A child picks one of twelve commands on a hand remote by turning this knob, in steps of 30 degrees against 7 to 14 mN m. It is fixed to a hub, 12 mm across, with a 9.4 bore and one slot, 1.5 wide and 1.15 deep, in its top face. The remote's own face lies 0.15 below that top, and its round middle is 27.2 across. A push button of 3.5 rises through the axis to 2.35 above the hub and moves by 0.25. The twelve fields will be printed, and must stay told apart when the print wears. Build 100,000 a year.

The disc is 27 across, just inside the remote's round middle, so the fingers catch its rim without an edge standing out. At that radius 14 mN m takes about 1 N, easy for a child.

Moulded in ABS, it is 1.6 thick with a 0.6 radius round the top. The button then stands 0.75 proud and stays 0.5 proud when pressed. It passes through a 3.9 hole with 0.2 of play all round.

Twelve engraved lines, 0.5 wide and 0.3 deep, part the fields and outlast the print. They lie half a step off the key, so that a field, not a line, is in line with it. But the lines are all alike: once the print has worn off, they show where the fields are and not which is which. So the field in line with the key has an engraved dot, 1 across and 0.3 deep, 11.8 from the axis, from which the others can be counted.

Underneath, a 9.34 spigot, 1.25 long, centres the knob in the hub's bore. A 1.4 wide key fits the slot, so it can be cemented on in one position only. The key has 0.05 of play on each side, so the cement carries the turning force, and the key takes it over if the cement lets go.

The model, in CadQuery:

```python
"""Dial. z runs from the remote's back to its face, which lies at 11.5; the hub's top, on which the disc sits, is at 11.65. The key points along +x."""

import cadquery as cq

SEAM = 0.1
PLAY = 0.2
BONE_T = 11.5
DIAL_D, DIAL_T, DIAL_STEPS, TICK = 27, 1.6, 12, (7.5, 12.6, 0.5, 0.3)
DOT_AT, DOT_D = (11.8, 0), 1  # in the field in line with the key
ROTOR_HUB = 12
ROTOR_BORE = 9.4
BUTTON = (3.5, 8)


inner, outer, wide, deep = TICK
low = BONE_T + 1.5 * SEAM

# spigot and key
spigot = cq.Workplane("XY", origin=(0, 0, low)).circle((ROTOR_BORE - 0.06) / 2).extrude(BONE_T - 1.1 - low)
key = cq.Workplane("XY", origin=(0, 0, BONE_T - 0.9)).box(
    ROTOR_HUB / 2 - 0.3, 1.4, low - (BONE_T - 0.9), centered=(False, True, False)
)

dial = (
    cq.Workplane("XY", origin=(0, 0, low))
    .circle(DIAL_D / 2)
    .extrude(DIAL_T)
    .faces(">Z")
    .edges()
    .fillet(0.6)
    .faces(">Z")
    .workplane(origin=(0, 0, 0))
    .polarArray((inner + outer) / 2, 180 / DIAL_STEPS, 360, DIAL_STEPS)
    .rect(outer - inner, wide)
    .cutBlind(-deep)
    .moveTo(*DOT_AT)
    .circle(DOT_D / 2)
    .cutBlind(-deep)  # the fields are counted from this dot when the print has worn off
    .union(spigot)
    .union(key)
    .pushPoints([(0, 0)])
    .hole(BUTTON[0] + 2 * PLAY)
)

result = dial
```
